A horizontal ball screw is held by an upright drive plate that stands out from a frame wall. Design the brace that carries the screw's thrust from plate to wall; 300 a year.

Datum: the plate's front face, the wall's outer face and the screw's height. The screw runs 112 mm from the wall. Thrust is 25 kN at the drive's peak, either way, and 85 kN once in a crash; a rail bed welded to the plate shares it.

The screw's bearing housing, on the plate's front, is 114 mm across: it reaches 57 mm below the screw and 26 mm ahead of the plate. The moving nut bracket reaches 50 mm below the screw. The head of a belt-tensioning screw, M8 and vertical, reaches up to 97 mm below it, 13 mm ahead of the plate and 93 mm from the wall. It must go in from above. The wall has a window from 110 to 254 mm ahead of the plate, its top edge 70 mm below the screw. Keep within 190 mm of the wall.

The space between bearing housing and tensioning screw is only 40 mm high, so the brace is a flat horizontal plate, 12 mm thick, 65 to 77 mm below the screw. It is laser-cut S235 and welded to plate and wall.

It tapers like a bracket: 170 mm wide at the drive plate, which takes it past the screw's line, and 20 mm at the far end. At 345 mm long it runs 91 mm beyond the window, onto whole wall.

A round-ended notch, 26 mm wide and 26 mm deep, lets the tensioning screw in from above. The corner between plate and wall is cut off by 12 mm, clear of the weld that runs there. That and the rounded corners leave about 126 mm joined to the drive plate. Even if the brace took the whole 85 kN, the average would be 85,000 / (126 x 12) = 56 MPa.

CAD program (build123d, mm):

```python
"""Drive gusset. Carries the ball screw's thrust from the drive plate along the wall; the tensioning screw goes in through its notch.
x = 0 is the plate's front face, y = 0 the wall's outer face, and z = 0 the brace's underside, 77 below the screw; the brace lies toward +x and -y"""

from build123d import *

WALL_Y, WALL_T, RIB_T = 103, 15, 12
WALL_OUT = WALL_Y + WALL_T
DRIVE_GUSSET = (345, 170)
DRIVE_GUSSET_TOE = 20
JACK_RISE = 13
REACH_MOTOR_Y = -211


def outline(points, radius=0):
    """A polygon with rounded corners, facing up."""
    turn = sum(a[0] * b[1] - b[0] * a[1] for a, b in zip(points, [*points[1:], points[0]]))
    with BuildSketch() as sketch:
        Polygon(*(points if turn > 0 else points[::-1]), align=None)
        if radius:
            fillet(sketch.vertices(), radius)
    return sketch.sketch


(length, width), toe = DRIVE_GUSSET, DRIVE_GUSSET_TOE
shape = outline([(0, -RIB_T), (RIB_T, 0), (length, 0), (length, -toe), (toe, -width), (0, -width)], 4)
with BuildPart() as part:
    with BuildSketch():
        add(shape)
        with Locations((0, REACH_MOTOR_Y + WALL_OUT)):
            SlotCenterToCenter(2 * JACK_RISE, 2 * JACK_RISE, mode=Mode.SUBTRACT)
    extrude(amount=RIB_T)

result = part.part
```
